A pilot steers this indoor drone by its forward camera, which needs a protective mount on the top deck. Datum: deck face at the aircraft's centre, x forward, y left.

- Camera body: 19 mm wide and high, 12 mm deep, 8 g, with an M2 thread in the middle of each side. The lens reaches 14 mm ahead of that axis.
- It is set by hand from 10° to 30° upward, with a firm stop at each end. It turns on shoulder screws with a 3 x 3 mm shoulder. Rubber washers, 6 mm across and 1.5 mm thick, go under their heads and need 0.3 mm of squeeze.
- M3 standoffs are under the deck at (32, ±16).
- Battery strap slots reach x = 28 and must stay free.
- A 6.5 mm hole at (34, 0) passes the camera's lead.
- A rotor guard, 141 mm across about (100, 51), rises 6 mm above the deck.
- The camera gives off 1 W. 300 a year.

At 300 a year the pod is printed in PETG. Its body is 26 mm wide, and its flat back, at x = 28.4, clears the strap slots. Printed on that back with the mouth upward, the camera's room needs no supports.

The room is 19.5 mm wide and slopes up at 20°. Its roof and floor are each 10.4 mm from the pivot, where the camera's corners meet them after 10° of turn either way. They are the stops, so no extra part is needed. The pivot is 19.5 mm above the deck, so the sloping chin passes over the guard ring, with about 0.3 mm to spare at the closest point.

Counterbores 1.7 mm deep in the 3.25 mm cheeks set the washers' squeeze at 0.3 mm when the shoulders seat on the camera.

Ears 3 mm thick take the two standoff screws. The lead drops through a 6.5 mm hole in the floor, a slot in each cheek lets warm air out, and a 0.6 mm chamfer guides the camera in. Both slots stand upright, centred at x = 32, 17 mm above the deck, where they open behind the camera at every tilt. Of a level slot at x = 38, 30 mm above the deck, only about a third would open into the room, and the rest would end against the solid roof. 2 mm lower, most of it would face the camera's side, only 0.25 mm away. In printing, the upright slots' 6 mm length is bridged without supports.

CAD program (build123d, mm):

```python
"""Camera pod. z = 0 is the ground under the aircraft's feet; the deck's face is at z = 75 (top_face)."""

import math
from build123d import *

foot_h, deck_t, post_h = 18, 2, 25
main_t = 3
belly_top = foot_h + deck_t
main_z = belly_top + post_h
main_top = main_z + main_t
top_z = main_top + post_h
top_face = top_z + deck_t
mid_x, mid_y = 32, 16  # middle standoffs of the upper deck
m3_free = 3.4
camera_lead_x, camera_lead_d = 34, 6.5  # passes the lead's plug
camera_x, camera_z, camera_tilt, camera_swing = 40.5, 94.5, 20, 10
camera_w = 19
camera_l = 12
camera_play, pod_lead_in = 0.25, 0.6  # on each side
pivot_d = 3
pivot_l = 3
friction_d, friction_t, friction_squeeze = 6, 1.5, 0.3  # rubber washers under the shoulder screws' heads hold the tilt
pod_w, pod_back, pod_foot_x, pod_wall, pod_ear_t, pod_ear_d = 26, 28.4, 38.5, 2, 3, 7.2
pod_brow, pod_vent_at, pod_vent = (50, 112.5), (32, 92), (6, 1.6)
pod_screw_sink = (pod_w - camera_w) / 2 - pivot_l + friction_t - friction_squeeze
pod_room = camera_w / 2 * math.cos(math.radians(camera_swing)) + camera_l / 2 * math.sin(math.radians(camera_swing))


def rounded(corners):
    """A face through (x, y, radius) corners."""
    with BuildSketch() as sketch:
        with BuildLine():
            Polyline(*[c[:2] for c in corners], close=True)
        make_face()
        for x, y, radius in corners:
            if radius:
                fillet(sketch.vertices().sort_by_distance((x, y, 0))[0], radius)
    return sketch.sketch


def pod_line(x, above):
    """The point at x on a line that runs so far above the camera's axis."""
    tilt = math.radians(camera_tilt)
    return x, camera_z + (x - camera_x) * math.tan(tilt) + above / math.cos(tilt)


brow_x, brow_z = pod_brow
lip = (brow_x + 0.6, brow_z - 2.4)
chin = pod_line(brow_x + 5, -pod_room - pod_wall)
cheek = camera_w / 2 + camera_play
with BuildPart() as pod:
    side = [(pod_back, top_face, 0), (pod_foot_x, top_face, 0), (*pod_line(pod_foot_x, -pod_room - pod_wall), 2), (*chin, 1), (lip[0] - 1.2, lip[1] - 0.4, 0), (*lip, 0), (brow_x, brow_z, 0), (pod_back, brow_z - 5, 4)]
    extrude(Plane.XZ * rounded(side), pod_w / 2, both=True)
    with BuildSketch(Plane.XY.offset(top_face)):  # ears on the middle standoffs
        SlotCenterPoint((mid_x, 0), (mid_x, mid_y), pod_ear_d)
        with Locations((pod_back, 0)):
            Rectangle(mid_x - pod_back, 2 * mid_y + pod_ear_d, align=(Align.MIN, Align.CENTER))
    extrude(amount=pod_ear_t)
    with BuildSketch(Plane.XZ):  # the camera's corners meet this room's roof and floor at the ends of its tilt
        Polygon(*[pod_line(x, s * pod_room) for x, s in ((pod_back + pod_wall, -1), (70, -1), (70, 1), (pod_back + pod_wall, 1))], align=None)
    extrude(amount=cheek, both=True, mode=Mode.SUBTRACT)
    chamfer([e for e in pod.edges() if abs(abs(e.center().Y) - cheek) < 0.01 and e.center().X > brow_x and e.length > camera_w], pod_lead_in)
    for side in (1, -1):
        with BuildSketch(Plane.XZ.offset(side * cheek)), Locations(pod_vent_at):
            SlotOverall(*pod_vent, rotation=90)  # upright, to open behind the camera at every tilt
        extrude(amount=side * pod_w, mode=Mode.SUBTRACT)
    with BuildSketch(Plane.XY.offset(top_face)):
        with Locations((camera_lead_x, 0)):
            Circle(camera_lead_d / 2)
    extrude(amount=camera_z - top_face, mode=Mode.SUBTRACT)
    with Locations((mid_x, mid_y, top_face + pod_ear_t), (mid_x, -mid_y, top_face + pod_ear_t)):
        Hole(m3_free / 2, pod_ear_t)
    with Locations(*[Plane((camera_x, s * pod_w / 2, camera_z), z_dir=(0, s, 0)) for s in (1, -1)]):
        CounterBoreHole(pivot_d / 2 + 0.15, friction_d / 2 + 0.4, pod_screw_sink, pod_w / 2)

result = pod.part
```
